A 370 W brake motor needs 10,000 rotor shafts a year, each turning at 1,380 rpm and giving 2.56 Nm to an overhung pinion, whose mesh pushes sideways with 374 N, 8 mm ahead of the pinion's rear tooth face. Measured back from that face, the shaft takes the pinion's shank (10 mm across, 14 long, with a 3 mm cross hole at 6), an oil flinger (bore 15.5) at 10 to 12, a lip seal for 16 mm at 14 to 21, a 6303 bearing at 27 to 41, the rotor core (bore 22) at 71 to 127, a 6203 at 151 to 163, the brake hub (bore 15, 5 mm key) at 171 to 187, a lip seal for 15 mm at 206 to 214 and the fan (bore 9.9, 3 mm key) at 244 to 260. The front bearing must locate the rotor lengthwise, and a cowl closes the space at 272.

Everything on this shaft has to slide on from one end or the other, so the diameters fall both ways from a 24 mm collar. The core stops against the collar's front and the rear bearing against its back.

The worst bending is at the front bearing: 374 N x 42 mm = 15.7 Nm, or 33 MPa in the 17 mm journal. C45 bears that without hardening. The shaft is turned, then ground on the seats of the bearings and the core and on the tracks of both seals.

The seals ask for more than the bending does. Soft C45 has about 200 HB, where a lip seal wants a track of 45 HRC; the lips would wear grooves into a soft shaft, and the front one would let gear oil into the motor. The tracks at 14 to 21 and 204 to 214 are therefore induction-hardened to at least 45 HRC, ahead of grinding. The rear one begins 2 mm early because its seal moves forward with the brake's magnet, by up to 1.9 mm, as the linings wear. Turning marks would wear the lip and carry grease past it, so that track is ground too. The front track reaches over the end of the socket: its hard case is held to about 1 mm of the 3 mm wall and clear of the cross hole, and the socket is bored to size after hardening.

The front end is 16 mm across for the seal, and its 10 mm socket leaves a wall of 3 mm. The socket is 15 mm deep for a 14 mm shank, so the pinion seats on the end face and not on the bottom. A 3 mm hole runs right through for the cross pin. The front seal has to pass over it, and sharp edges would cut the lip. Both mouths are therefore rounded by 0.3 mm into a shallow dish, 0.5 mm deep in all, and left free of burrs. The dish slopes by 20 degrees, because the shaft's curve drops 0.14 mm at the sides of the hole, where a plain rounding would run out and leave an edge. The pin keeps 2.5 mm of the wall on each side. Even if it carried the whole torque, 2.56 Nm / 12.5 mm = 205 N would press on each side, or 27 MPa.

The core seat is 22.04 mm, 0.04 over the core's bore, and carries the torque without a key. Hub and fan have round-ended keyways. Three circlip grooves hold the front bearing, hub and fan.

The model, in OpenSCAD:

```openscad
// Rotor shaft. z = 0 is its front end, at the pinion's rear tooth face; z runs back toward the fan.
// Names in _Y and _SEAT count from a point 181 mm ahead of that face.

$fn = 96;
eps = 0.01;

SHAFT_CLIPS = [[17, 16.2, 1, 1.1], [15, 14.3, 1, 1.1], [10, 9.6, 1, 1.1]];  // DIN 471 by shaft: groove diameter, clip, groove width
KEYS = [[5, 5, 3], [3, 3, 1.8]];  // DIN 6885 by width: height, depth in shaft
END_PLAY = 0.15;
LEAD_IN = [0.7, 1.2];  // wide, deep: 30 degrees at the socket's mouth
SOCKET_D = 10;  // the motor pinion's shank is pressed into the rotor shaft and pinned
SOCKET_L = 15;
CROSS_PIN_D = 3;
PIN_MOUTH = [0.3, 0.5, 20];  // edge radius, depth, slope: the front seal's lip passes over the cross hole
CROSS_PIN_Y = 187;
MOTOR_SEAT = 208;
CORE_Y = 252;
CORE_L = 56;
REAR_SEAT = 332;
FAN_Y = 425;
FAN_HUB = 16;
HUB_Y = 352;
HUB_L = 16;

// Rotor shaft: where it begins, then its steps as [diameter, end]
SHAFT_Y = 181;
STEPS = [
    [16, 203],  // seal track at z = 14 to 21: induction-hardened to at least 45 HRC, then ground
    [17, MOTOR_SEAT + 14],
    [21.5, CORE_Y - 1],
    [22.04, CORE_Y + CORE_L],
    [24, REAR_SEAT],
    [17, HUB_Y],
    [14.97, FAN_Y],  // seal track at z = 204 to 214: likewise
    [9.97, FAN_Y + FAN_HUB + 3]
];
// [diameter, face, side]
CLIPS = [
    [17, MOTOR_SEAT - END_PLAY, -1],
    [15, HUB_Y + HUB_L + END_PLAY, 1],
    [10, FAN_Y + FAN_HUB + END_PLAY, 1]
];
// [width, length, middle, shaft diameter]
SHAFT_KEYS = [
    [5, 12, HUB_Y + HUB_L / 2, 15],
    [3, 12, FAN_Y + FAN_HUB / 2, 10]
];

function row(table, key) = [for (entry = table) if (entry[0] == key) entry][0];

// One end of a step of diameter d, beside a step of diameter other;
// way is 1 at its start and -1 at its end.
function step_end(d, other, at, way) =
    let (r = d / 2, rise = d - other, edge = 0.5)
    rise > 0 && rise < 1.2 ? [[r, at + way]]
    : rise < 3 ? [[r, at]]
    : way > 0 ? [[r - edge, at], [r, at + edge]]
    : [[r, at - edge], [r - edge, at]];

// The steps as [r, z], chamfered; a very low step is a lead-in cone.
function shaft_outline(steps, y) =
    let (last = len(steps) - 1)
    [for (i = [0 : last])
        let (
            d = steps[i][0],
            before = i > 0 ? steps[i - 1][0] : 0,
            after = i < last ? steps[i + 1][0] : 0,
            start = i > 0 ? steps[i - 1][1] - y : 0,
            end = steps[i][1] - y
        )
        each concat(step_end(d, before, start, 1), step_end(d, after, end, -1))];

module tube(inner, outer, length) {
    rotate_extrude()
        translate([inner / 2, 0])
            square([(outer - inner) / 2, length]);
}

// The groove for a circlip on that side of a face.
module groove(d, face, side) {
    clip = row(SHAFT_CLIPS, d);
    floor_d = clip[1];
    width = clip[3];
    translate([0, 0, face + (side > 0 ? clip[2] - width : -clip[2])])
        tube(floor_d, floor_d + 3, width);
}

module make_key(width, length) {
    rotate([0, 90, 0])
        linear_extrude(height = row(KEYS, width)[1])
            hull()
                for (side = [-1, 1])
                    translate([side * (length - width) / 2, 0])
                        circle(d = width);
}

module shaft() {
    outline = shaft_outline(STEPS, SHAFT_Y);
    difference() {
        rotate_extrude()
            polygon(concat([[0, 0]], outline, [[0, outline[len(outline) - 1][1]]]));
        for (c = CLIPS)
            groove(c[0], c[1] - SHAFT_Y, c[2]);
        for (k = SHAFT_KEYS)
            translate([k[3] / 2 - row(KEYS, k[0])[2], 0, k[2] - SHAFT_Y])
                make_key(k[0], k[1]);
    }
}

// The pinion's socket with its lead-in, a relief step and a drill point.
module socket() {
    r = SOCKET_D / 2;
    rotate_extrude()
        polygon([
            [0, -eps],
            [r + LEAD_IN[0], -eps],
            [r + LEAD_IN[0], 0],
            [r, LEAD_IN[1]],
            [r, SOCKET_L],
            [r - 0.1, SOCKET_L],
            [r - 0.1, SOCKET_L + 1],
            [0, SOCKET_L + 4]
        ]);
}

// The pinion's pin goes across the first step of the shaft.
// Each mouth is a shallow dish, rounded into the hole.
module cross_pin() {
    r = CROSS_PIN_D / 2;
    edge = PIN_MOUTH[0];
    slope = PIN_MOUTH[2];
    start = STEPS[0][0] / 2 - PIN_MOUTH[1];
    arc = [for (a = [0 : 10 : 90 - slope]) [r + edge * (1 - cos(a)), start + edge * sin(a)]];
    last = arc[len(arc) - 1];
    rim = [last[0] + r, last[1] + r * tan(slope)];  // outside the shaft
    translate([0, 0, CROSS_PIN_Y - SHAFT_Y])
        for (side = [-1, 1])
            rotate([0, side * 90, 0])
                rotate_extrude()
                    polygon(concat([[0, 0], [r, 0]], arc, [rim, [0, rim[1]]]));
}

difference() {
    shaft();
    socket();
    cross_pin();
}
```
